A pump block 105 mm long and 35 mm wide hangs under the 2 mm steel floor of an oil tank, and this part, lying on the floor inside, must keep the floor from bending when someone leans on the pump with 300 N, 86 mm beyond the block's near end. Measured from that end and the block's centreline, four M6 screws with 12 mm washers come down at x 10 and 80, y ±10, through 6.6 mm floor holes; a 19 mm hexagon that a socket spanner must turn stands at x 44, y 0, and a 5 mm oil return opens at x 66, y 7.5. The free floor runs from x -48 to 188 and from y -68 to 70, all under mineral oil, and 1,000 are needed a year.

The lean pries the block about its far end: 300 × 191 / 95 puts up to 600 N on the near screw pair. A 2 mm floor needs help there, so I lay a flat 5 mm S235 plate on it, laser cut and welded down. Stiffness goes with thickness cubed: even without counting the weld, 2³ + 5³ = 133 against 8 is over sixteen times the bare floor.

At 130 × 80 mm the plate reaches 12.5 mm past each end of the block and 22.5 mm past each side, which carries the load out into the floor. The corners have a 15 mm radius.

The screw holes are 7 mm and the return hole 5.4 mm, each 0.4 mm over the floor's, so a small error in placing the pad doesn't block them. Round the hexagon a 30 mm well lets the socket down to the floor. It still leaves 5.5 mm of metal to the return hole.

CAD program (build123d, mm):

```python
"""Floor pad. Lies on the floor, with the holes over those of the block."""

from build123d import *

CLEAR_M6 = 6.6
PAD, PAD_T, PAD_R, PAD_WELL, PAD_PLAY = (130, 80), 5, 15, 30, 0.4  # stiffens the floor over the pump; its well takes a socket spanner
BLOCK_L = 105
SUCTION_X = 44
RETURN_X, RETURN_Y = 66, 7.5
FLOOR_SCREWS = [(x, y) for x in (10, 80) for y in (-10, 10)]
FLOOR_HOLES = [(SUCTION_X, 0, 24), (RETURN_X, RETURN_Y, 5)] + [(x, y, CLEAR_M6) for x, y in FLOOR_SCREWS]

with BuildPart() as pad:
    with BuildSketch():
        with Locations((BLOCK_L / 2, 0)):
            RectangleRounded(*PAD, PAD_R)
        for x, y, d in FLOOR_HOLES:
            with Locations((x, y)):
                Circle((d + PAD_PLAY) / 2, mode=Mode.SUBTRACT)
        with Locations((SUCTION_X, 0)):
            Circle(PAD_WELL / 2, mode=Mode.SUBTRACT)
    extrude(amount=PAD_T)

result = pad.part
```
